A patient with limp legs sits in two webbing straps, one under each side of the seat. This part goes between strap and patient.

- Strap: 38 mm wide and 2 mm thick. Seen from the side it forms a U, with its upright arms 209 mm apart. It bends on a 120 mm radius at the rear and a 55 mm radius at the front.
- On the front arm a second strap is sewn on, from 53 to 97 mm above the U's lowest point. It is 38 mm wide too and, going up, leans 28° further outward than the arm. The patient must not feel that seam.
- Load: 500 N on each strap, for minutes at a time.
- It must not slide off the strap or bunch up, and it bends with the strap when the patient is fitted.
- Worn over clothing and wiped between patients.
- 200 a year.

Bare webbing under 500 N presses hard: 500 / (209 × 38) is 0.063 N/mm² over the seat. A pad 50 mm wide brings it down to about 0.05 N/mm². Both are means: in the tight front bend, where the strap's pull of 250 N turns on a short radius, the padded strap still presses with about 250 / (49 × 50) = 0.10 N/mm², so look there first for red skin. The pad also reaches 6 mm past each edge of the U's webbing, so those edges can't cut in.

I use padded fabric 5 mm thick, closed-cell foam under a polyurethane-coated face that wipes clean, laser-cut and shaped over a form to the inside of the U. A flat strip would wrinkle in the tight front bend. It is sewn to the strap, which keeps it in place.

The strip is about 370 mm long. At the rear it ends just above the bend. At the front it runs up to 119 mm, which is 22 mm past the top of the sewn seam, so the patient sits against padding and not stitches.

A pad 50 mm wide all the way is too narrow beside the leaning second strap: the inner corner of that strap's end stands 2 mm past it, and the strap's outer edge comes out at 82 mm and stands 20 mm past it at the top. So the pad widens above the front bend, to 33 mm inward and 51 mm outward of the U strap's middle, about 6 mm past that corner and that edge. This makes a left and a right pad, 100 a year of each. The program draws the left one; the right one is its mirror image.

The part in CadQuery (millimetres):

```python
"""Left leg pad; the right one is its mirror image. z = 0 is the middle of the strap at the U's lowest point; x runs outward, -y is forward, and the strap's rear arm stands at y = -242."""

import cadquery as cq

THICK_PLATE = 6.35
BACK_SEAT = -235
BACK_T = THICK_PLATE
BACK_Y = BACK_SEAT - BACK_T
BELT_T = 5
WEB_T = 2
EYE_R = (BELT_T + WEB_T) / 2  # the strap's rear arm hangs from a bar 5 mm thick, and its middle turns round it at this radius
LEG_BENDS = (120, 55)
LEG_PAD = (50, BELT_T)
LEG_PAD_TOP = (33, 51)  # inward and outward of the strap's middle: it covers the second strap, which leans outward
GROIN_AT = 75
GROIN_LAP = 22
HIP_BELT_FRONT = -455

KEEPER_Y = BACK_Y - WEB_T - BELT_T / 2


def under_seat(depth):
    """The two bends of a leg strap, or of what lies depth inside it."""
    return [(KEEPER_Y + EYE_R - depth, depth, LEG_BENDS[0] - depth), (HIP_BELT_FRONT + EYE_R + depth, depth, LEG_BENDS[1] - depth)]


rear, front = under_seat((WEB_T + LEG_PAD[1]) / 2)
rear_y, bottom, rear_r = rear
front_y, _, front_r = front

half, (inward, outward) = LEG_PAD[0] / 2, LEG_PAD_TOP
low, high = LEG_BENDS[1], GROIN_AT + 2 * GROIN_LAP  # the flat front arm, from the end of its bend to the pad's top
t = LEG_PAD[1] / 2

# the U, drawn down its outside and back along its inside
strap = (
    cq.Workplane("YZ")
    .moveTo(rear_y + t, LEG_BENDS[0] + 8)
    .lineTo(rear_y + t, LEG_BENDS[0])
    .tangentArcPoint((rear_y - rear_r, bottom - t), relative=False)
    .lineTo(front_y + front_r, bottom - t)
    .tangentArcPoint((front_y - t, low), relative=False)
    .lineTo(front_y - t, high)
    .lineTo(front_y + t, high)
    .lineTo(front_y + t, low)
    .tangentArcPoint((front_y + front_r, bottom + t), relative=False)
    .lineTo(rear_y - rear_r, bottom + t)
    .tangentArcPoint((rear_y - t, LEG_BENDS[0]), relative=False)
    .lineTo(rear_y - t, LEG_BENDS[0] + 8)
    .close()
    .extrude(half, both=True)
)

# the front arm widens towards its top
flare = (
    cq.Workplane("XZ", origin=(0, front_y, 0))
    .polyline([(-half, low), (half, low), (outward, high), (-inward, high), (-inward, low + 6)])
    .close()
    .extrude(t, both=True)
)

result = strap.union(flare)
```
